- The visible rod of an air cylinder: it carries the tool and moves 40 mm.
- Datum: its rear end, z forward, rod drawn in.
- Rear end: clamps a piston with an 8.3 mm bore. Out of the piston comes the stud of a second rod, the link rod: 3 mm of plain shank, 8.27 mm across, then M8 thread to z = 12. Tightened to 10 N·m, about 6.3 kN.
- Guide: bush of 12 mm bore, z = 41.3 to 49.3. Seal and wiper reach z = 56.4; their lips are 11.6 and 11.8 mm across when free.
- The head's outer face is at z = 56.5. The tip stands 6.5 mm beyond it.
- Tool: M6 screw, 10 mm of thread or more; 10 mm spanner on the tip.
- At 10 bar: push 2,400 N, pull 1,144 N. No side load.
- Damp and oil mist; 1,500 a year.

The front head goes on over the tip, so the spanner flats have to pass the seal without cutting it. I turn the last 5 mm down to an 11.5 mm neck, just under the free lips, and mill the 10 mm flats only there. They are 3.8 mm long at full depth, which suits a thin spanner. A 20° cone leads up to full diameter and starts 0.95 mm beyond the wiper, so the drawn-in rod still seals on ground surface.

The material is stainless 303: it resists damp and turns and taps well. The rod is ground to 11.97 mm for 0.03 mm of nominal play in the bush, and polished for the seal.

At the rear a pilot bore, 8.3 mm wide and 4 mm deep, takes the plain shank and centres the two rods. The M8 thread follows, and the stud reaches 8 mm into it. The ring around the pilot has 58 mm², so clamp and push together give about 150 MPa.

The tip has 12 mm of M6 thread in a hole 15 mm deep.

CAD program (CadQuery, mm):

```python
"""Output rod."""

from math import radians, tan
import cadquery as cq

STROKE = 40
HEAD_T, BARREL_L = 14, 55
EDGE = 0.3
LEAD_ANGLE = 20
PLAY = 0.03
BUMPER_T = 2.5
PISTON_BORE = 8.3
ROD_SIZE = 12
ROD_OUT = 6.5
FLATS, FLAT_L, FLAT_R, NECK_D, NECK_L, NECK_EDGE = 10, 4.8, 1, 11.5, 5, 0.5  # the neck takes the flats clear through the seal's lips
TIP_D = 6
TIP_CORE = 5
TIP_THREAD = 12
TIP_DEPTH = 15
STUD_D = 8
STUD_CORE = 6.8
PILOT_L, SOCKET_THREAD, SOCKET_DEPTH = 4, 17, 20
ROD_D = ROD_SIZE - PLAY
NECK_CONE = (ROD_D - NECK_D) / 2 / tan(radians(LEAD_ANGLE))
STAGE = HEAD_T + BARREL_L
LENGTH = 2 * STAGE + HEAD_T
FRONT_PISTON_Z = 2 * STAGE - BUMPER_T - STROKE
ROD_L = LENGTH + ROD_OUT - FRONT_PISTON_Z


def drill_point(d):
    """Height of the cone that a 140 degree drill leaves."""
    return d / 2 * tan(radians(20))


def turned(*profile):
    """A half section of (radius, z) points, revolved about z."""
    return cq.Workplane("XZ").polyline(profile).close().revolve(360, (0, 0, 0), (0, 1, 0))


def tapping(d, thread, core, depth, mouth):
    """A blind tapped hole with its countersink, from z = 0 down."""
    return turned((0, 0), (mouth / 2, 0), (d / 2, (d - mouth) / 2), (d / 2, -thread), (core / 2, -thread),
                  (core / 2, -depth), (0, -depth - drill_point(core)))


r, neck = ROD_D / 2, NECK_D / 2
rod = (
    turned((0, 0), (r, 0), (r, ROD_L - NECK_L - NECK_CONE), (neck, ROD_L - NECK_L), (neck, ROD_L), (0, ROD_L))
    .faces("<Z").edges().chamfer(EDGE)
    .faces(">Z").edges().chamfer(NECK_EDGE)
)

# spanner flats
flats = (
    cq.Workplane("YZ", origin=(0, 0, ROD_L))
    .rarray(FLATS + ROD_SIZE, 1, 2, 1)
    .rect(ROD_SIZE, 2 * FLAT_L)
    .extrude(ROD_SIZE, both=True)
    .edges("|X").fillet(FLAT_R)
)
rod = rod.cut(flats)
rod = rod.cut(tapping(TIP_D, TIP_THREAD, TIP_CORE, TIP_DEPTH, TIP_D + 2 * EDGE).translate((0, 0, ROD_L)))

# pilot bore and thread for the link rod
socket = tapping(STUD_D, SOCKET_THREAD, STUD_CORE, SOCKET_DEPTH, STUD_D + EDGE).rotate((0, 0, 0), (1, 0, 0), 180)
rod = (
    rod.faces("<Z").workplane(origin=(0, 0, 0))
    .cskHole(PISTON_BORE, PISTON_BORE + 2 * EDGE, 90, PILOT_L)
    .cut(socket)
)

result = rod
```
